A centrifuge motor stands on three rubber dampers, and this part joins them. Positions are from the motor axis, angles anticlockwise from the right.

The dampers are on radius 82 at 90°, 210° and 330°, each with an M8 stud pointing up 23 mm. Their nuts are tightened from above, beside the motor. The motor is 130 mm across and has four M6 threads in its flat underside, on radius 50 at 45°, 135°, 225° and 315°. An accelerometer, 28 × 14 × 10 mm with one M5 × 16 screw, must sit rigidly between two dampers and feel the motor's sway.

Motor and loaded rotor weigh 23 kg. Unequal buckets can add 317 N, turning 78 times a second, 240 mm above the dampers. For service the motor and this part come up together through a 198 mm hole. Room air flows past it. Plan for 600 a year.

The service hole sets the outline: a disc of 194 mm passes it with 2 mm a side and still leaves 10.5 mm of steel outside the damper holes.

I cut it by laser from 6 mm S235 and zinc-plate it. If all of the 317 N acted on the dampers, its moment would be 317 × 0.24 = 76 Nm, or 76 / (1.5 × 0.082) = 620 N on one damper. Across the line of the nearest motor screws that bends the plate with 620 × 47 / (167 × 6² / 6) = 29 MPa, far below the yield of 235.

Three 9 mm holes take the dampers' studs. They lie 17 mm outside the motor's body, which leaves room for a socket on the nuts. Four 6.6 mm holes take the motor's screws from below. The accelerometer gets an M5 thread on radius 82 at 30°, midway between two dampers, and its screw uses the plate's full 6 mm.

The part in CadQuery (millimetres):

```python
"""Motor plate."""

from math import cos, radians, sin
import cadquery as cq

DAMPERS = (90, 210, 330)
DAMPER_R = 82
MOUNT_R = 97
MOUNT_T = 6
MOTOR_BOLT_R = 50
IMBALANCE_ANGLE = 30


def polar(radius, angle):
    return radius * cos(radians(angle)), radius * sin(radians(angle))


result = (
    cq.Workplane("XY")
    .circle(MOUNT_R)
    .circle(30)
    .pushPoints([polar(DAMPER_R, a) for a in DAMPERS])
    .circle(4.5)
    .pushPoints([polar(MOTOR_BOLT_R, a) for a in (45, 135, 225, 315)])
    .circle(3.3)
    .pushPoints([polar(DAMPER_R, IMBALANCE_ANGLE)])
    .circle(2.5)
    .extrude(MOUNT_T)
)
```
